A 6.3 kg battery is lowered by hand into a drone's bay and must land squarely on its contacts. One guide on each side wall steers it; 4,000 guides are needed a year. Heights are from the pack's foot when seated.

- The bay's walls are flat sheet, 204 mm apart.
- Each end of the pack has an upright groove, 24.5 wide, whose floor stands 8.25 from the wall. At the foot it flares by 5 mm all round. The pack's end face is 2 mm from the wall.
- On one wall, at 95, a latch nut stands 5.5 proud and is 12.7 across. The latch's body, 8 thick, runs through it to 7.75 from the wall, and a sprung pin reaches 4 further to hold the pack.
- The wall can take fixings up to 130, and nothing else may stand proud in the groove.
- A hard landing throws the pack at the guides with 93 N each.
- Dust and spray get in.

The pack must find the groove without looking and then run with little play. I mould a rail in PA6 with 30% glass, stiff and hard enough for daily sliding.

It is 24 wide at the back and 8 high, which leaves 0.25 mm to the groove's floor. The flanks lean in by 1° to leave the mould, so each has 0.29 to 0.39 mm of room in the groove. It stands from 35 to 166 above the pack's foot. The top 28 mm narrow to about 10 wide and slope down to 2 high, so the flared groove can arrive several millimetres off and still be led in.

As the flanks lean, the 93 N press along the groove's lip, about 100 long: 0.93 N per millimetre. The lip bears 3.5 mm below the crest's underside, which bends a flank 2.5 thick at only 0.93 x 3.5 / (2.5² / 6) = 3 MPa. The back is therefore hollow, with 2.5 mm walls that mould without sinks. Two bosses take M4 screws at 48 and 126, and their heads lie in pockets below the crest. A 13.5 mm hole clears the latch nut and lets the pin through. The guide on the other wall does not need that hole, but with it one moulding fits both sides.

The part in FreeCAD (millimetres):

```python
"""Battery guide. Its back lies on z = 0, and X is up, with x = 0 at 170 above the pack's foot. The tapered head finds the pack's groove; the latch's body ends below the crest."""

import math
import FreeCAD as App
import Part
from FreeCAD import Vector

CLEAR = {3: 3.4, 4: 4.5, 5: 5.5}  # ISO 273 clearance holes
CLINCH = {3: (4.2, 0.9, 6.3, 1.5), 4: (5.4, 0.9, 7.9, 2), 5: (6.4, 0.9, 8.7, 2), 8: (10.5, 2.2, 12.7, 5.5)}  # self-clinching nuts: hole, shank, body, height
GUIDE_W = 24
GUIDE_H = 8
GUIDE_WALL = 3
GUIDE_Z = (-135, -4)
GUIDE_LEAD = 28
GUIDE_SCREW_Z = (-122, -44)
LATCH_Z = -75


def tan(degrees):
    return math.tan(math.radians(degrees))


def wall(a, b, lean):
    """An upright plane from a to b with the outside on the right, that leans inward as it rises."""
    out = Vector(b[1] - a[1], a[0] - b[0], 0).normalize()
    return Vector(*a), out + Vector(0, 0, tan(lean))


def level(z, way):
    return Vector(0, 0, z), Vector(0, 0, way)


def faceted(planes, inset=0):
    """The convex body behind these planes; an inset gives the room inside its wall."""
    body = Part.makeBox(900, 900, 900, Vector(-450, -450, -450))
    for point, normal in planes:
        normal = Vector(normal).normalize()
        outside = Part.makeBox(2000, 2000, 2000, Vector(-1000, -1000, 0))
        outside.Placement = App.Placement(point - normal * inset, App.Rotation(Vector(0, 0, 1), normal))
        body = body.cut(outside)
    return body


foot, head = GUIDE_Z
seat = GUIDE_H - GUIDE_WALL


def guide_body(inset):
    planes = [
        level(GUIDE_H, 1),
        level(-5 * inset, -1),
        (Vector(head, 0, GUIDE_WALL - 1), Vector(GUIDE_H - GUIDE_WALL + 1, 0, GUIDE_LEAD)),
        wall((foot, 1, 0), (foot, 0, 0), 1),
        wall((head, 0, 0), (head, 1, 0), 1),
    ]
    for side in (1, -1):
        for line in ([(foot, GUIDE_W / 2), (head, GUIDE_W / 2)],
                     [(head - GUIDE_LEAD, GUIDE_W / 2), (head, GUIDE_W / 5)]):
            a, b = [(x, side * y, 0) for x, y in line[::-side]]
            planes.append(wall(a, b, 1))
    return faceted(planes, inset)


guide = guide_body(0).cut(guide_body(GUIDE_WALL - 0.5))

bosses = [Part.makeCone(6.8, 7, GUIDE_H - 1, Vector(z, 0, 0)) for z in GUIDE_SCREW_Z]
guide = guide.multiFuse(bosses).removeSplitter()

for z in GUIDE_SCREW_Z:
    guide = guide.cut(Part.makeCylinder(CLEAR[4] / 2, GUIDE_H + 2, Vector(z, 0, -1)))
    guide = guide.cut(Part.makeCone(4.3, 4.5, GUIDE_WALL, Vector(z, 0, seat)))

guide = guide.cut(Part.makeCylinder(CLINCH[8][2] / 2 + 0.4, GUIDE_H + 2, Vector(LATCH_Z, 0, -1)))

result = guide.removeSplitter()
Part.show(result)
```
